- Hollow body of a two-armed desktop robot. Datum: waist axis z crosses shoulder axis x; back is +y.
- Ends, x = ±60: 90 mm rings with keyed 83.5 mm spigots, 10 long; keys 3 wide, 2 long and 1 high, at the back, 45° up at x = −60 and 45° down at x = 60; radial 2 mm screws at x = ±55, every 90°.
- Below: a fixed 90 mm pedestal, 1 mm under z = −65. An 83.5 mm servo web with a like key at −x fits inside that end, its back at z = −56, with four 2.9 mm screws at radius 35, at 45° and every 90°. The servo's case rises to z = −28; its corners reach radius 31.9.
- Inside: a 76 × 63 tray with battery and board, put in from above; underside z = −27, centre x = 5; screws at x = −28, y ±25 and x = 38, y ±20.
- Top: 85 mm snap-on hatch, centre x = 5, catches 16 wide at y ±34.5, hooking at z = 17.4.
- Back: USB at x = 1.8, z = −4.4; rocker switch 19 × 12.7 at x = −25, z = 0.
- Loads: 100 N push; 5.5 N m at an end.
- 20 a year.

The neighbours are 90 mm across at both ends and below, so the body is a 90 mm barrel, 120 mm long, running into a 90 mm neck through a hollow blend. Printed PA12 makes barrel, neck and inner bosses in one piece.

An 84 mm bore takes the end spigots. In the worst case the farthest of an end's four screws carries 5500 × 90 / 12,150 = 41 N.

The neck is bored to 84 mm for the servo web, then narrows at 45° to a 64 mm throat, just wide enough for the corners of the servo's case. That slope leaves material for the four screw bosses.

The top opening is 77 × 69 mm, so the tray drops straight in onto four piloted bosses. A bead on each long edge holds the hatch's catches, and a shallow slot under one end of the hatch takes a fingernail.

The switch snaps into a 19.2 × 12.9 mm cutout with a flat recess for its bezel.

The part in build123d (millimetres):

```python
"""Torso."""

import math
from build123d import *

AXIS_Z = 308.5  # shoulder axis above the bench
R, WALL = 45, 3  # outer radius and wall of barrel and neck
BORE = R - WALL
FIT = 0.25  # a side, spigot in bore
LOADED_GAP = 1  # between neck and pedestal: an outstretched arm takes up to 0.45 of it, and the prints scatter
LEAD_IN = 0.5
SPIGOT = BORE - FIT
KEY = (1, 3, 2)  # height, width and length of the key that clocks a spigot
SEAM_HOLE = 5  # radial screw to seam
FOUR = (0, 90, 180, 270)
SHELL_HEAD_D = 4
SHELL_PILOT = 1.6
SHELL_CLEAR = 2.2
SERVO_PILOT = 2.4
TAPER_TOP = 240
WEB_FACE = 10
BOSS_D = 7
HOUSING_PILOT_DEPTH = 7.5
WEB_DEPTH = 9
TORSO_L, BAND, STRIP = 120, 21, 2.5  # length of the barrel, width of the ring at each end, rim on top of the pedestal
NECK_BOTTOM, NECK_TOP = TAPER_TOP + STRIP + LOADED_GAP - AXIS_Z, -47.5
CREASE, RUN_OUT, RUN_OUT_POWER = (48, 30.5), (53.5, 38.5), 2.8  # the neck's blend, seen from below: half length and half width of its crease and of its edge
THROAT_R, NECK_SCREW_R, NECK_BOSS_D, NECK_BOSS_H = 32, 35, 8, 17
HATCH_X = 5
HATCH_L = 85
OPENING, OPENING_CORNER = (77, 69), 4
CATCH_W = 16
CATCH_Z = 18
NAIL_SLOT = (4, 47, 1.5)  # half under the hatch's left end: length, width and depth
SWITCH_X, SWITCH_CUTOUT, SWITCH_FACE, SWITCH_Y = -25, (19.2, 12.9), (21, 15), 44  # in the back
USB_PORT, USB_H = (14, 10), 5.5  # the port in the back, and its height over the board
TRAY_Z, TRAY, TRAY_SCREWS = -27, (76, 63, 2.5), [(x, way * y) for x, y in ((-33, 25), (33, 20)) for way in (-1, 1)]
TRAY_BOSS_H = 12
TRAY_PILOT_DEPTH = 7.5
BOARD = (50, 66, 1.6)
BOARD_X = 12
POST_H = 13
MODULE_X = -15.2
UP = (Align.CENTER, Align.CENTER, Align.MIN)
DOWN = (Align.CENTER, Align.CENTER, Align.MAX)
FLIP = Rot(180, 0, 0)
ALONG_X = Plane.YZ.location  # a frame whose z is the piece's x


def polar(radius, angle, z=0):
    return Vector(radius * math.cos(math.radians(angle)), radius * math.sin(math.radians(angle)), z)


def radial(radius, z, angles):
    """Places on a cylinder about z, each with its own z pointing outward."""
    return [Rot(0, 0, a) * Pos(radius, 0, z) * Rot(0, 90, 0) for a in angles]


def turned(*profile, mode=Mode.ADD):
    """A (radius, z) outline revolved about z."""
    with BuildSketch(Plane.XZ) as section:
        Polygon(*profile, align=None)
    revolve(section.sketch, Axis.Z, mode=mode)


def holes(places, diameter, depth):
    """Holes that go in against each place's z."""
    with Locations(*places):
        Cylinder(diameter / 2, depth, align=DOWN, mode=Mode.SUBTRACT)


def countersunk(places, depth, clear=SHELL_CLEAR, head=SHELL_HEAD_D):
    """Clearance holes for countersunk screws, whose heads end flush at the places."""
    with Locations(*[p * Pos(0, 0, LEAD_IN) for p in places]):
        CounterSinkHole(clear / 2, head / 2 + LEAD_IN, depth + LEAD_IN, counter_sink_angle=90)


def key(seam, radius=SPIGOT, way=False):
    """The key on a spigot, or the way for it. The frame seam lies on the axis, its x toward the key and its z into the shell."""
    play = FIT * way
    with Locations(seam * Pos(radius, 0, 0)):
        Box(2 * (KEY[0] + play), KEY[1] + 2 * play, KEY[2] + 2 * play, align=UP, mode=Mode.SUBTRACT if way else Mode.ADD)


WEB_SEAM, RING_SEAM = Pos(0, 0, WEB_FACE) * Rot(0, 0, 90) * FLIP, Pos(0, 0, WEB_FACE - BAND) * Rot(0, 0, 135) * FLIP
WEB_BACK = WEB_FACE - WEB_DEPTH
NECK_SCREWS = [Pos(polar(NECK_SCREW_R, a + 45, WEB_BACK + WALL)) for a in FOUR]
SIDES = {"left": -1, "right": 1}
SWING_X = TORSO_L / 2 + BAND - WEB_FACE
SWING_PLACE = {s: Plane((way * SWING_X, 0, 0), (0, -1, 0), (way, 0, 0)).location for s, way in SIDES.items()}
TORSO_SCREWS = {s: [ALONG_X * p for p in radial(R, way * (TORSO_L / 2 - SEAM_HOLE), FOUR)] for s, way in SIDES.items()}
WAIST_SERVO = Pos(0, 0, NECK_BOTTOM + WEB_FACE) * FLIP * Rot(0, 0, 90)  # its case points forward, clear of the battery
TRAY_PLACE, BOARD_PLACE = Pos(HATCH_X, 0, TRAY_Z), Pos(BOARD_X, 0, TRAY[2] + POST_H)
SWITCH_PLACE = Plane((SWITCH_X, SWITCH_Y, 0), (1, 0, 0), (0, 1, 0)).location


def neck_blend():
    """The chamfer and hollow blend between neck and barrel, on the side of +y."""
    with BuildPart() as blend:
        for angle in range(-12, 193, 6):
            c, s = abs(polar(1, angle).X), abs(polar(1, angle).Y)
            crease = CREASE[1] + (CREASE[0] - CREASE[1]) * c**3
            edge = ((c / RUN_OUT[0]) ** RUN_OUT_POWER + (s / RUN_OUT[1]) ** RUN_OUT_POWER) ** (-1 / RUN_OUT_POWER)
            on_barrel = [(r, -math.sqrt((R - 0.2) ** 2 - (r * s) ** 2)) for r in (crease, edge)]
            with BuildSketch(Plane.XZ.rotated((0, 0, angle))):
                with BuildLine():
                    Bezier((R - 0.1, NECK_TOP), *on_barrel)
                    Polyline(on_barrel[-1], (20, -20), (20, NECK_TOP), (R - 0.1, NECK_TOP))
                make_face()
        loft()
        split(bisect_by=Plane.XZ, keep=Keep.BOTTOM)
    return blend.part


blend = neck_blend()
with BuildPart() as piece:
    with Locations(ALONG_X * Rot(0, 0, 75)):
        Cylinder(R, TORSO_L)
    add([blend, blend.mirror(Plane.XZ)])
    with Locations((0, 0, NECK_BOTTOM)):
        Cylinder(R, NECK_TOP - NECK_BOTTOM, align=UP)
    with BuildSketch(Plane.XY) as bore:
        end = TORSO_L / 2
        Polygon((-end, 0), (-end, BORE + LEAD_IN), (LEAD_IN - end, BORE), (end - LEAD_IN, BORE), (end, BORE + LEAD_IN), (end, 0), align=None)
    revolve(axis=Axis.X, mode=Mode.SUBTRACT)
    with BuildPart():
        with Locations(*[TRAY_PLACE * Pos(x, y) for x, y in TRAY_SCREWS]):
            Cylinder(BOSS_D / 2, TRAY_BOSS_H, align=DOWN)
        Cylinder(BORE + 1, TORSO_L, rotation=(0, 90, 0), mode=Mode.INTERSECT)
    knee = NECK_TOP - 1.5
    turned((0, NECK_BOTTOM), (BORE + LEAD_IN, NECK_BOTTOM), (BORE, NECK_BOTTOM + LEAD_IN), (BORE, knee), (THROAT_R, knee + BORE - THROAT_R),
           (THROAT_R, -BORE / 2), (0, -BORE / 2), mode=Mode.SUBTRACT)
    with BuildPart():
        with BuildSketch(Plane.XY.offset(NECK_BOTTOM + WEB_DEPTH)):
            with PolarLocations(NECK_SCREW_R, 4, 45):
                Circle(NECK_BOSS_D / 2)
                Rectangle(BORE + 1 - NECK_SCREW_R, NECK_BOSS_D, align=(Align.MIN, Align.CENTER))
        extrude(amount=NECK_BOSS_H)
        turned((0, NECK_BOTTOM), (BORE + 1, NECK_BOTTOM), (BORE + 1, knee), (THROAT_R + 1, knee + BORE - THROAT_R), (0, knee + BORE - THROAT_R), mode=Mode.INTERSECT)
    holes([WAIST_SERVO * s for s in NECK_SCREWS], SERVO_PILOT, WALL + HOUSING_PILOT_DEPTH)
    holes([TRAY_PLACE * Pos(x, y) for x, y in TRAY_SCREWS], SHELL_PILOT, TRAY_PILOT_DEPTH)
    with BuildSketch(Plane.YZ.offset(HATCH_X)):  # beads for the hatch's catches
        edge = OPENING[1] / 2
        Polygon((edge, CATCH_Z), (edge + 1, CATCH_Z - 1), (edge + 5, CATCH_Z - 1), (edge, CATCH_Z + 8), align=None)
        mirror(about=Plane.YZ)
    extrude(amount=CATCH_W / 2 + 2, both=True)
    with BuildSketch(Plane.XY):
        with Locations((HATCH_X, 0)):
            RectangleRounded(*OPENING, OPENING_CORNER)
    extrude(amount=R, mode=Mode.SUBTRACT)
    with BuildSketch(Plane.YZ.offset(HATCH_X - HATCH_L / 2)):
        Rectangle(NAIL_SLOT[1], 2 * R, align=(Align.CENTER, Align.MIN))
        Circle(R - NAIL_SLOT[2], mode=Mode.SUBTRACT)
    extrude(amount=NAIL_SLOT[0] / 2, both=True, mode=Mode.SUBTRACT)
    board = (TRAY_PLACE * BOARD_PLACE * Pos(0, 0, BOARD[2])).position
    with BuildSketch(Plane.XZ):
        with Locations((board.X + MODULE_X, board.Z + USB_H)):
            RectangleRounded(*USB_PORT, 2)
    extrude(amount=-R - 1, mode=Mode.SUBTRACT)
    with Locations(SWITCH_PLACE):
        Box(*[v + 0.6 for v in SWITCH_FACE], WALL, align=UP, mode=Mode.SUBTRACT)
        Box(*SWITCH_CUTOUT, 2 * WALL, align=DOWN, mode=Mode.SUBTRACT)
    for seam in (WAIST_SERVO * WEB_SEAM, *[place * RING_SEAM for place in SWING_PLACE.values()]):
        key(seam, way=True)
    countersunk(TORSO_SCREWS["left"] + TORSO_SCREWS["right"], WALL + 1)

result = piece.part
```
